A laser scanner of 250 g hangs head down through a 64 mm square hole in a sheet-steel roof at the front of a driverless cart, and this part carries it. With the hole's centre and the roof's top as datums, x forward, three M4 studs stand 18.5 high at x 22 and -22, y 55, and at x 0, y -55; the scanner's mounting face must be 44.5 up, and has four M4 threads, 40 apart in x and 44 in y, on a body 60 square. Fitters must be able to tilt the scan by 2 degrees either way and lock it, it must not drift as the cart shakes, and 100 are needed a year.

The scanner's mounting face lies above its own hole, so the part has to be a bridge. I bend it from 2 mm aluminium 5052-H32, which takes an inside radius of 3 without cracking and is stiff enough for 250 g.

The bridge is 80 wide and 60 long. Between its legs there is 76, which leaves 8 on each side of the 60 mm body. The feet reach out to 128 and bear on nuts, with their undersides 7 above the roof; a second nut on top of each foot locks it. Three studs define a plane, so levelling never twists the part. Over the 110 between the studs, 2 degrees is 3.8 mm, and the lower nuts have that much room above the roof.

The stud holes are 5 wide for M4, so the feet can lean without binding. Four 4.5 holes in the top take the scanner's screws from above.

The model, in CadQuery:

```python
"""Lidar bracket. A bridge over the hole in the slot's roof; the scanner hangs under it. The origin is over the hole's centre at the feet's undersides, 7 above the roof's top."""

import cadquery as cq

SKIN = 1.5
SLOT_Z = (193, 249)
LIDAR = (60, 86)
LIDAR_HOOD = 24
SCAN_Z = sum(SLOT_Z) / 2  # the scan's height, midway up the slot that lies under the roof
BRACKET, BRACKET_T = (80, 128), 2  # width of the bridge, and over its feet
LEVEL_STUD = (4, 20)
LEVEL_BASE = 44
LEVEL_HEIGHT = 7
CLEARANCE = {2: 2.4, 2.5: 2.9, 3: 3.4, 4: 4.5, 5: 5.5, 6: 6.6, 8: 9, 10: 11}

LIDAR_Z = SCAN_Z - LIDAR_HOOD / 2 + LIDAR[1]  # it hangs head down
ROOF_TOP = SLOT_Z[1] + SKIN

t, (span, feet), high = BRACKET_T, (size / 2 for size in BRACKET), LIDAR_Z - ROOF_TOP - LEVEL_HEIGHT + BRACKET_T
inner = t + 1  # bend radii
outer = inner + t

# half the bent sheet's section, mirrored
bridge = (
    cq.Workplane("YZ", origin=(-LIDAR[0] / 2, 0, 0))
    .moveTo(0, high)
    .lineTo(span - outer, high)
    .tangentArcPoint((outer, -outer))
    .lineTo(span, t + inner)
    .tangentArcPoint((inner, -inner))
    .lineTo(feet, t)
    .lineTo(feet, 0)
    .lineTo(span + inner, 0)
    .tangentArcPoint((-outer, outer))
    .lineTo(span - t, high - outer)
    .tangentArcPoint((-inner, inner))
    .lineTo(0, high - t)
    .mirrorY()
    .extrude(LIDAR[0])
)

# levelling studs
y = feet - 9
bridge = (
    bridge.copyWorkplane(cq.Workplane("XY", origin=(0, 0, t)))
    .pushPoints([(-LEVEL_BASE / 2, y), (LEVEL_BASE / 2, y), (0, -y)])
    .hole(LEVEL_STUD[0] + 1, t)
)

# lidar screws
result = (
    bridge.copyWorkplane(cq.Workplane("XY", origin=(0, 0, high)))
    .rarray(40, 44, 2, 2)
    .hole(CLEARANCE[4], t)
)
```
